Needed: a hub on the rear end of a robot joint's motor shaft. It drives a slipping brake star and carries the motor's encoder ring. Heights are from the rear bearing's face.

- Shaft: steel, Ø30.01 with a Ø22 bore, ending at 8.3 mm
- Rear bearing: 30 × 42 × 7; the hub's foot stands on its inner ring, which is Ø33.8 outside, and must touch nothing else of it
- Bearing plate: it surrounds the hub up to 3 mm, with a hole of Ø38
- Star: bore 35.2, from 8 to 10 mm; it must be able to turn on the hub
- Friction linings, Ø36 to Ø45 and 0.5 mm thick, on both sides of the star; the upper one is bonded to the hub
- Under the lower lining: a 0.8 mm washer that must turn with the hub yet slide along it, then a wave spring of 120 N, a shim and a DIN 471 circlip 35 × 1.5 with its underside at 3.7 mm
- Encoder ring: Ø65, bore 50, 1.5 mm thick, underside at 12.2 mm
- Ball bearing: 20 × 27 × 4, from 9.7 to 13.7 mm, inside the hub

The star slips at 1.8 N·m. Yearly need: 1,500.

Nearly everything here is round and shares one axis, so the hub is turned from C45 bar. Its bore is ground to 29.98 for the press fit. Over 8.3 mm of shaft, 0.03 mm of interference presses with about 14 MPa, which holds 14 × π × 30 × 8.3 × 0.1 × 15 = 16 N·m against the 1.8 needed. No key is required.

The barrel is Ø35, which centres the star, spring and shim. A 1.3 mm chamfer narrows its foot to Ø32.4, so it stands on the rear bearing's inner ring alone. Two milled flats, 32.8 mm apart, run from the foot up to 8 mm. The washer slides on them but can't turn. They end where the star begins, so the star still has a full round seat.

A groove of Ø33 takes the circlip. Above the star a Ø65 flange, 1.7 mm thick, backs the upper lining on one side and the encoder ring on the other, with a Ø49.96 pilot to centre the ring. The top is bored to 26.99 for the small bearing.

The part in build123d (millimetres):

```python
"""Large brake hub. z = 0 is where the joint's two axes cross: the rear bearing's face, from which the heights are given, lies at z = 18, and the bearing plate's top at z = 21."""

from types import SimpleNamespace as Sizes
from build123d import *

PRESS = 0.03  # a ground shaft is this much over its ground hub
SLIP = 0.04  # a pilot or a bonded seat is this much under its hole
BEARING_PRESS = 0.01  # k5
GAP = 0.5  # between two links that turn
BAND_WALL, BAND_STRETCH = 1.5, 1.5
TIP_GAP = 1
STAR_Z, STAR_T, LINING_T, THRUST_T, WAVE_H, SHIM_T = 5, 2, 0.5, 0.8, 1, 0.5  # brake, above the bearing plate
THRUST_Z = STAR_Z - LINING_T - THRUST_T
SHIM_Z = THRUST_Z - WAVE_H - SHIM_T
ENCODER_Z = 12
READ = 1.3
RING_T = 1.5
MOTOR_RING_Z = ENCODER_Z - READ - RING_T
HUB_TOP = MOTOR_RING_Z + RING_T
LARGE = Sizes(
    name="Large", od=116, neck=114, branch=113, blend=5, end=-70, reach=79.5, lip=14, seam=50, slant=9, top=73, edge=7, dish=90,
    pillar_r=49.5, pillar_angle=0,
    spigot=100, way=88, radial_m=4, radial_l=12, dowel_angle=90, collar=104, seal=(104, 111, 5), recess=60, tube_seat=5,  # interface
    gear=110, ratio=100, gear_pcd=102, out_pcd=77, screws=12, m=4, gear_screw=35, out_screw=25, out_web=6.5,  # strain wave gear, size 25
    gear_face=-64, spline=85, spline_w=10, teeth=63.5, race=88, race_foot=88, race_z=-52, brim=3, diaphragm=88, cam_bore=32,
    wall_top=-21, shaft_seal=(35, 47, 5), bearing=(30, 42, 7), shaft_bore=22, tube_bearing=(20, 27, 4), tube_bore=16,
    motor=85, stack=18, coil=5.5, rim=2.2, air=63, rotor_bore=51, motor_room=92, ledge=11, plate=108, plate_t=10,
    pin_r=43, star_seat=35, clutch=45, star_teeth=3, tooth_root=10, ring=(50, 65), track_r=28.75, rib_angle=60, bus_angle=-25, bus_r=45)
SMALL = Sizes(
    name="Small", od=78, neck=77, branch=75, blend=4, end=-56, reach=57, lip=10, seam=36, slant=9, top=55, edge=6, dish=54,
    pillar_r=31.5, pillar_angle=60,
    spigot=64, way=52, radial_m=3, radial_l=10, dowel_angle=102, collar=66, seal=(66, 73, 4), recess=30, tube_seat=3.5,  # interface
    gear=72, ratio=120, gear_pcd=66, out_pcd=54, screws=8, m=3, gear_screw=20, out_screw=16, out_web=5.5,  # strain wave gear, size 17
    gear_face=-54.5, spline=60, spline_w=6.5, teeth=43.2, race=53, race_foot=59, race_z=-40, brim=3, diaphragm=60, cam_bore=18,
    wall_top=-23.5, shaft_seal=(20, 26, 3), bearing=(17, 26, 5), shaft_bore=13, tube_bearing=(12, 18, 4), tube_bore=9,
    motor=50, stack=8, coil=4, rim=1.6, air=35, rotor_bore=26, motor_room=57, ledge=-5, plate=71, plate_t=8,
    pin_r=26.5, star_seat=20, clutch=28, star_teeth=2, tooth_root=7, ring=(20, 34.5), track_r=13.5, rib_angle=90, bus_angle=0, bus_r=29.5)
LARGE.clip = Sizes(t=1.5, groove=33, slot=1.6, lug=5.6, back=3.9, hole=2.5, wide=5, gap=5)  # DIN 471
SMALL.clip = Sizes(t=1.2, groove=19, slot=1.3, lug=4, back=2.6, hole=2, wide=4, gap=3.6)  # DIN 471
for s in (LARGE, SMALL):
    s.face = s.end - GAP  # the next link's lip bears here
    s.lip_od = s.branch - 2 * BAND_WALL
    s.band_bore = s.lip_od - BAND_STRETCH
    s.spigot_l = s.lip - TIP_GAP
    s.span = s.reach - s.face  # from axis to axis of two joints that are plugged together
    s.stack_z = s.wall_top + 1 + s.coil
    s.deck = s.ledge + s.plate_t  # top of the bearing plate
    s.mouth = s.plate + 0.6  # guides the plate, and with it the rotor, before the magnets reach the stator
    s.front_z = s.gear_face - s.bearing[2]  # front bearing, and the shaft's end
    s.tube_z = s.front_z - WAVE_H - s.tube_seat  # the cable tube's head bears here
    s.out_z = s.gear_face - s.out_web  # the heads of the output flange's screws bear here


def polar(r, angle, z=0):
    return Rot(0, 0, angle) * Pos(r, 0, z)


def circle_of(r, count, z=0, start=0, turn=Location()):
    return [polar(r, start + 360 * k / count, z) * turn for k in range(count)]


def section(corners):
    """Half section about z. A corner is (diameter, z); a third number chamfers it, or rounds it if negative."""
    with BuildSketch(Plane.XZ) as sketch:
        with BuildLine():
            Polyline([(c[0] / 2, c[1]) for c in corners], close=True)
        make_face()
        for d, z, size in (c for c in corners if len(c) == 3):
            corner = sketch.vertices().sort_by_distance((d / 2, z))[0]
            chamfer(corner, size) if size > 0 else fillet(corner, -size)
    return sketch.sketch


def ring(bore, od, z0, z1, edge=0):
    e = (edge,) if edge else ()
    return [(bore, z0, *e * bool(bore)), (od, z0, *e), (od, z1, *e), (bore, z1, *e * bool(bore))]


def tube_bearing_z(s):
    return s.deck + HUB_TOP - s.tube_bearing[2]


def brake_hub_section(s, stock=0):
    """The clutch lies under its flange, the motor's encoder ring on it, and the tube's bearing in it. stock: what the bore keeps for grinding."""
    bore, foot, flange = s.bearing[0] + BEARING_PRESS - PRESS - stock, s.ledge + s.bearing[2], s.deck + STAR_Z + STAR_T + LINING_T
    (pilot, od), seat, floor, ring_z, top = s.ring, s.tube_bearing[1] - BEARING_PRESS, tube_bearing_z(s), s.deck + MOTOR_RING_Z, s.deck + HUB_TOP
    return [(bore, foot, 0.3 + stock / 2), (s.star_seat, foot, (s.star_seat - s.bearing[0]) / 2 - 1.2), (s.star_seat, flange), (od, flange, 0.3), (od, ring_z),
            (pilot - SLIP, ring_z), (pilot - SLIP, top, 0.3), (seat, top, 0.3), (seat, floor), (seat - 2, floor), (seat - 2, floor - 1), (bore, floor - 1)]


def clip_groove(s):
    low = s.deck + SHIM_Z - s.clip.t
    return s.clip.groove, low, low + s.clip.slot


def hub_flats(s):  # across the two flats that drive the thrust washer
    return s.clip.groove - 0.2


LARGE.sockets = {"J1": (21, 255, 90), "J2": (26, 335, 90), "J3": (30, 180, 90), "J4": (24, 84, 90), "J6": (37, 221, 90)}
SMALL.sockets = {"J1": (16, 240, 90), "J2": (16, 305, 90), "J3": (17, 172, 90), "J4": (12, 105, 90), "J5": (12, 15, 90), "J6": (23.25, 208, 90)}
LARGE.bus_pins = ["+48V", "+48V", "CANH", "GND", "GND", "CANL"]
SMALL.bus_pins = ["+48V", "CANH", "GND", "CANL"]
LARGE.gear_name = "strain wave reducer size 25, 100:1, hat type with crossed roller bearing and keyed cam, 87 N m"
SMALL.gear_name = "strain wave reducer size 17, 120:1, hat type with keyed cam, 24 N m, on a slim crossed roller bearing made to order"
LARGE.motor_name = "frameless torque motor 85 x 18, bore 51, 1.9 N m, 48 V"
SMALL.motor_name = "frameless torque motor 50 x 8, bore 26, 0.25 N m, 48 V, without Hall sensors"
LARGE.grams = Sizes(flexspline=110, spline=180, cam=150, inner=440, outer=480, stator=299, winding=60, rotor=155, bearing=26, tube_bearing=6, ring=10, seal=8, wave=2.5, lining=0.5, shim=2.5, clip=4, liner=3.8)
SMALL.grams = Sizes(flexspline=45, spline=65, cam=55, inner=110, outer=120, stator=40, winding=20, rotor=33, bearing=8, tube_bearing=3, ring=4.5, seal=3, wave=0.6, lining=0.3, shim=1.2, clip=1.3, liner=1.6)
LARGE.wave, SMALL.wave = Sizes(t=0.5, free=2.4, force=120), Sizes(t=0.25, free=1.7, force=31)
LARGE.poles, SMALL.poles = 64, 32
LARGE.phase_wire, SMALL.phase_wire = ("AWG16 PTFE", 9), ("AWG22 PTFE", 3.4)
LARGE.tails, SMALL.tails = {"J1": 41, "J2": 42}, {"J1": 37, "J2": 37}  # from each bus plug to its tie
LARGE.lead_lengths, SMALL.lead_lengths = (16, 70, 31, 45), (15, 65, 28, 34)  # motor, before and behind its dab of silicone; brake; encoders
s = LARGE

floor, low, high = clip_groove(s)
with BuildPart() as hub:
    revolve(section(brake_hub_section(s)), Axis.Z)
    revolve(section(ring(floor, s.clutch, low, high)), Axis.Z, mode=Mode.SUBTRACT)
    with Locations(*circle_of(hub_flats(s) / 2, 2, s.deck + STAR_Z)):
        Box(2, s.star_seat, s.plate_t + STAR_Z, align=(Align.MIN, Align.CENTER, Align.MAX), mode=Mode.SUBTRACT)

result = hub.part
```
